A jack's pump plunger is pushed down by a hand lever with up to 3,530 N, and pulled up again to draw in oil. It slides 18.4 mm in a reamed 9 mm barrel. With the pin that joins it to the lever as datum, the barrel's rim is 11 mm below at the bottom of the stroke, and the barrel's foot 56.5 mm below. The pin is 6 mm thick. The lever's two ears stand 11 mm apart there and close in towards the front; the lever rocks 56° around the pin, and its handle passes 9 mm from the pin's centre. A 6.5 x 1.5 mm O-ring with a 1.2 mm back-up ring seals against 55.5 MPa. Rain and dust reach the upper end. 50,000 a year.

Rod and eye are headed in one piece from C45, which avoids a joint that would be pulled and pushed at every stroke. Then the seal groove is turned, the eye milled flat and drilled, and the piece hardened and tempered, ground and chromed.

- The rod is 8.95 mm, 0.05 mm smaller than the barrel. Its end is 54.5 mm below the pin, so it stops 2 mm short of the barrel's foot.
- The groove is 6.6 mm across and 3.3 mm long. It leaves 1.2 mm for the 1.5 mm cord, a squeeze of 20%.
- The eye is 14 mm across, which keeps it inside the handle's 9 mm and leaves 3.9 mm of steel beside the 6.2 mm hole.
- It is 7 mm thick to clear the closing ears. The pin bears on it with 3,530 / (6 x 7) = 84 MPa.
- The rod widens to the eye through a cone that starts 8 mm below the pin, clear of the barrel's rim.

The model, in FreeCAD:

```python
"""Plunger, upright, with its origin at the rod's lower end; the pin's axis is 54.5 mm above it."""

import FreeCAD as App
import Part
from FreeCAD import Vector

PUMP_BORE, PLUNGER_D, PLUNGER_EYE = 9, 8.95, 54.5
EYE_D, EYE_T, EYE_BELT, EYE_NECK, EYE_TOP_D, EYE_ROOT_R = 14, 7, 4, 8, 8, 1  # the plunger's eye, between the lever's ears
PLUNGER_L = PLUNGER_EYE + EYE_D / 2
PLUNGER_GROOVE_D, SEAL_GROOVE_W, BACKUP_T, PLUNGER_GROOVE_Z = 6.6, 2.1, 1.2, 3  # for O-ring 6.5 x 1.5
PIN_HOLE = 6.2
PLUNGER_OUTSIDE = [(PLUNGER_D / 2 - 0.5, 0), (PLUNGER_D / 2, 1), (PLUNGER_D / 2, PLUNGER_EYE - EYE_NECK),
                   (EYE_D / 2, PLUNGER_EYE - EYE_BELT / 2), (EYE_D / 2, PLUNGER_EYE + EYE_BELT / 2), (EYE_TOP_D / 2, PLUNGER_L)]


def make_ring(bore, outside, thickness):
    return Part.makeCylinder(outside / 2, thickness).cut(Part.makeCylinder(bore / 2, thickness))


seal_groove = make_ring(PLUNGER_GROOVE_D, PUMP_BORE + 1, SEAL_GROOVE_W + BACKUP_T)
seal_groove.translate(Vector(0, 0, PLUNGER_GROOVE_Z))

eye_side = Part.makeBox(EYE_D, 2 * EYE_D, 2 * EYE_D, Vector(EYE_T / 2, -EYE_D, PLUNGER_EYE - EYE_NECK))
eye_side = eye_side.makeFillet(EYE_ROOT_R, [e for e in eye_side.Edges if e.BoundBox.YLength > EYE_D])
other_eye_side = eye_side.mirror(Vector(0, 0, 0), Vector(1, 0, 0))

pin_hole = Part.makeCylinder(PIN_HOLE / 2, PUMP_BORE + 1, Vector(-(PUMP_BORE + 1) / 2, 0, PLUNGER_EYE), Vector(1, 0, 0))

profile = [Vector(x, 0, z) for x, z in [(0, 0), *PLUNGER_OUTSIDE, (0, PLUNGER_L), (0, 0)]]
plunger = Part.Face(Part.makePolygon(profile)).revolve(Vector(0, 0, 0), Vector(0, 0, 1), 360)
plunger = plunger.cut(seal_groove).cut(eye_side).cut(other_eye_side).cut(pin_hole)

result = plunger
Part.show(result)
```
